- Ties the two inner arms of a scissor lift at their middle and takes the thrust of two hydraulic cylinders.
- Datum: the lift's mid-plane. The arms' inner faces are at ±185 mm; the arms are 150 mm deep.
- A 60 mm shaft runs through on the same axis. It must be kept from turning by an M20 dog-point screw, 40 mm long, that reaches 8 mm into it at the mid-plane. Seen along the axis, the screw stands 165° from the cylinders' pins, counted round the side that the cylinders push from.
- Each cylinder pushes at ±104.5 mm, on two 20 mm lugs centred at 68.5 and 140.5 mm, with its pin 170 mm from the axis.
- Worst thrust: 131 kN a cylinder, when this lift is held while its twin lowers.
- Twenty a year.

Each cylinder twists its end of the part with 131 kN × 170 mm = 22 kN m and bends it with 131 kN × 80.5 mm = 10.5 kN m. Torsion calls for a closed round section, and the shaft needs a free way through the middle.

A tube of 114.3 × 16 mm does both. Shear is 104 MPa and bending 98 MPa, together about 205 MPa against the 355 of S355. The 82 mm bore clears the shaft by 11 mm, so it needs no machining, and the outside stays within the depth of the arms.

The tube is sawn to 370 mm, the distance between the arms, and welded to them and to the lugs. One M20 hole is tapped through one wall at mid-length. There the thick wall gives the screw 16 mm of thread, and the two cylinders' torques have already gone out to the arms on either side. Their bending is still there in full, and the edge of a hole can treble its 98 MPa to about 295 MPa. So the tube must be welded in with its hole at the screw's angle: there the bending is close to nil with the lift lowered, and only presses on the hole's edge as the lift rises.

CAD program (FreeCAD, mm):

```python
"""Centre tube."""

import FreeCAD as App
import Part
from FreeCAD import Vector

ARM_T = 40
INNER_Y = 205  # middle planes of the arms
TUBE_D = 114.3
TUBE_WALL = 16
LOCK_D = 20


def cross_tube(half):
    base = Vector(0, 0, -half)
    outer = Part.makeCylinder(TUBE_D / 2, 2 * half, base)
    bore = Part.makeCylinder(TUBE_D / 2 - TUBE_WALL, 2 * half, base)
    return outer.cut(bore)


def make_inner_tube():
    return cross_tube(INNER_Y - ARM_T / 2)


part = make_inner_tube()
part = part.cut(Part.makeCylinder(LOCK_D / 2, TUBE_D, Vector(0, 0, 0), Vector(1, 0, 0)))

result = part.removeSplitter()
Part.show(result)
```
